Your part is the pinion that drives a servo's output wheel, the most heavily loaded mesh in the train. All heights start at its lower end, which rests on another gear's end face.

It runs free on a fixed, hardened pin of 1.97 mm, under a thrust face at 6.9. The output wheel has 34 teeth, module 0.5, shifted -0.4. It lies 11 mm away, with its teeth from 0 to 4.1. A brass wheel 2.3 mm thick has to be fixed on the pinion from 4.4 to 6.7 and drive it; that wheel's hole will be cut to suit you. A drum turns 4.3 mm from the axis.

The ratio is 3.4. At stall the teeth carry 179 N, and the brass wheel puts in 0.49 N m, in both directions. Free speed is 170 rpm, in grease. 50,000 a year.

At 3.4:1 on 11 mm centres, module 0.5 gives 10 teeth. So few would be undercut, so the profile is shifted out by 0.4 module. That makes the tips 6.4 mm and the roots 4.15 mm, and leaves 1.1 mm of steel round the 2 mm bore.

Each tooth meets its mate 3.4 times per turn of the output, so I want it harder than the brass it drives: 42CrMo4, cut from tempered bar so that no heat treatment distorts it afterwards.

The teeth run the full 6.7 mm, because a hob can't stop at a shoulder. Over the top 2.3 mm they are turned down to 5.5 mm. These stubs key into a matching toothed hole in the brass wheel and carry the 0.49 N m by shape. The step they leave is the wheel's stop. The stub's end has a lead-in for the press, and the free end has one for dropping into mesh.

The part in CadQuery (millimetres):

```python
"""Third pinion, drawn upside down: z = 0 is the stub's end, the brief's 6.7, and z = length is the lower end, the brief's 0."""

import math
import cadquery as cq

EDGE_R, LEAD_IN = 0.2, 0.3
SHIFT_10 = 0.4
PRESSURE_ANGLE = 20
BACKLASH = 0.015


class Gear:
    def __init__(self, module, teeth, shift, trim=0, backlash=BACKLASH):
        self.module, self.teeth, self.shift = module, teeth, shift
        self.trim, self.backlash = trim, backlash


THIRD_PINION = Gear(0.5, 10, SHIFT_10)
THIRD_FACE = 2.3
THIRD_PINION_L = 6.7
ROOT_BLEND = 0.35
GEAR_BORE = 2


def polar(radius, angle):
    return cq.Vector(radius * math.cos(math.radians(angle)), radius * math.sin(math.radians(angle)))


def tip_d(gear):
    return gear.module * (gear.teeth + 2 + 2 * gear.shift - 2 * gear.trim)


def root_d(gear):
    return gear.module * (gear.teeth - 2.5 + 2 * gear.shift)


def stub_d(pinion):
    """A pinion's teeth are turned down to this where they sit in their wheel."""
    return round(pinion.module * (pinion.teeth + 1), 1)


def toothed(gear):
    """Involute teeth, the first on +x. Each flank is the arc through three points of its involute, blended into the root."""
    alpha = math.radians(PRESSURE_ANGLE)
    pitch_r, tip_r, root_r = gear.module * gear.teeth / 2, tip_d(gear) / 2, root_d(gear) / 2
    base_r, step = pitch_r * math.cos(alpha), 360 / gear.teeth
    thickness = gear.module * (math.pi / 2 + 2 * gear.shift * math.tan(alpha)) - gear.backlash

    def on_flank(r, side):
        roll = math.acos(min(base_r / r, 1))
        return polar(r, side * math.degrees(thickness / (2 * pitch_r) + math.tan(alpha) - alpha - math.tan(roll) + roll))

    blend = ROOT_BLEND * gear.module
    start, foot = max(base_r, root_r + blend), on_flank(root_r + blend, 1)
    heel = math.degrees(math.atan2(foot.y, foot.x) + blend / root_r)
    tooth = []
    for side in (-1, 1):
        tooth.append(cq.Edge.makeThreePointArc(*(on_flank(r, side) for r in (start, (start + tip_r) / 2, tip_r))))
        if start > root_r + blend:
            tooth.append(cq.Edge.makeLine(on_flank(root_r + blend, side), on_flank(start, side)))
        tooth.append(
            cq.Edge.makeTangentArc(polar(root_r, side * heel), polar(1, side * (heel - 90)), on_flank(root_r + blend, side))
        )
    tooth.append(cq.Edge.makeThreePointArc(on_flank(tip_r, -1), polar(tip_r, 0), on_flank(tip_r, 1)))
    tooth.append(cq.Edge.makeThreePointArc(polar(root_r, heel), polar(root_r, step / 2), polar(root_r, step - heel)))
    return cq.Wire.assembleEdges(
        [edge.rotate(cq.Vector(0, 0, 0), cq.Vector(0, 0, 1), k * step) for k in range(gear.teeth) for edge in tooth]
    )


gear = THIRD_PINION
length = THIRD_PINION_L
stub = THIRD_FACE

teeth, r, tip = toothed(gear), stub_d(gear) / 2, tip_d(gear) / 2
turned_stub = (
    cq.Workplane("XZ")
    .polyline([(r - EDGE_R, 0), (2 * tip, 0), (2 * tip, stub), (r, stub), (r, EDGE_R)])
    .close()
    .revolve(360, (0, 0, 0), (0, 1, 0))
)
lead_in = (
    cq.Workplane("XZ")
    .polyline([(tip + LEAD_IN, length - 2 * LEAD_IN), (tip + LEAD_IN, length), (tip - LEAD_IN, length)])
    .close()
    .revolve(360, (0, 0, 0), (0, 1, 0))
)
bore = cq.Workplane("XY").circle(GEAR_BORE / 2).extrude(length)

result = (
    cq.Workplane("XY")
    .add(teeth)
    .toPending()
    .extrude(length)
    .cut(turned_stub)
    .cut(lead_in)
    .cut(bore)
)
```
